The electronics on the rear wall of our bench pipetting robot sit under a steel cover, and drips from above must not get in behind it. Please design the seal for the cover's top.

Inside, that top is 430 mm long and flat out to 42 mm from the wall. Its edge stops 0.5 mm short of the wall. Three notches, 14 mm wide and reaching 14 mm out from the wall, let wire bundles leave upward. Measured from the cover's left inner wall they lie at 43.5, 353.5 and 408.5 mm, with bundles of 4.4, 6 and 4.7 mm diameter. The near side of each bundle stands 4 mm off the wall. The bundles are already wired when the cover goes on.

You have 10 mm of free height under the top. Expect 5 to 40 °C and wiping with 70% ethanol. We need 150 a year.

The seal must close a 0.5 mm gap and three notches, yet let finished wiring through. Closed-cell foam suits this: it does not soak up drips, and it gives way round a bundle. It is self-adhesive and sticks to the underside of the cover's top. At 150 a year I have the outline and the holes laser-cut, which needs no cutting die. The slits are cut afterwards with a blade, because a laser burns away some foam.

The strip is 430 mm long, to fill the cover from side to side, and 3 mm thick. It is 41 mm wide: 40 mm lies under the top, 2 mm short of the bend, and 1 mm reaches past the wall's face. Fitting the cover squeezes that last millimetre against the wall and closes the gap. In front of each notch 26 mm of foam is left to stick.

Each bundle gets a hole of its own diameter, with its near side 4 mm from the wall. A slit runs from the hole to the wall edge, so the foam opens over the bundle and nothing has to be unplugged and threaded. Each slit is a single blade cut that removes no foam, so that its lips touch again behind the bundle. A slit 1 mm wide would let drips in: under each notch it would leave an opening 1 mm wide and about 4 mm long between bundle and wall. The program draws the cuts 0.01 mm wide, only to show where they run.

The part in FreeCAD (millimetres):

```python
"""Bay seal. Lies under the bay cover's top, presses on the wall and closes round the three bundles.

Drawn upside down: z = 0 is the adhesive face, which sticks to the underside of the cover's top.
The cover's left inner wall is at x = -163.5; y = 0 is the wall's face, and y grows away from the wall.
"""

import math

import FreeCAD as App
import Part
from FreeCAD import Vector


def pair(half, middle=0):
    return middle - half, middle + half


THIN = 1.5
BAY_X = (-165, 268)
BAY_NOTCHES = (-120, 190, 245)
SEAL_X, SEAL_W, SEAL_T, SEAL_SQUEEZE, SEAL_SLIT = (BAY_X[0] + THIN, BAY_X[1] - THIN), 40, 3, 1, 0.01  # the slits are blade cuts that remove no foam; 0.01 only shows them
TIE_H = 4
POWER_D = 6
SIGNAL_D = 4.7
LOOM_D = 4.4


# Edge at the wall from left to right, with a slit and a round hole for each bundle
edges = []
start = Vector(SEAL_X[0], -SEAL_SQUEEZE, 0)
for x, d in zip(BAY_NOTCHES, (LOOM_D, POWER_D, SIGNAL_D)):
    left, right = pair(SEAL_SLIT / 2, x)
    slit_end = TIE_H + d / 2 - math.sqrt((d / 2) ** 2 - (SEAL_SLIT / 2) ** 2)
    a = Vector(left, -SEAL_SQUEEZE, 0)
    b = Vector(left, slit_end, 0)
    c = Vector(right, slit_end, 0)
    end = Vector(right, -SEAL_SQUEEZE, 0)
    edges += [
        Part.LineSegment(start, a).toShape(),
        Part.LineSegment(a, b).toShape(),
        Part.Arc(b, Vector(x, TIE_H + d, 0), c).toShape(),
        Part.LineSegment(c, end).toShape(),
    ]
    start = end

# Right side, edge away from the wall and left side
edges += Part.makePolygon([
    start,
    Vector(SEAL_X[1], -SEAL_SQUEEZE, 0),
    Vector(SEAL_X[1], SEAL_W, 0),
    Vector(SEAL_X[0], SEAL_W, 0),
    Vector(SEAL_X[0], -SEAL_SQUEEZE, 0),
]).Edges

seal = Part.Face(Part.Wire(edges)).extrude(Vector(0, 0, SEAL_T))

result = seal
Part.show(result)
```
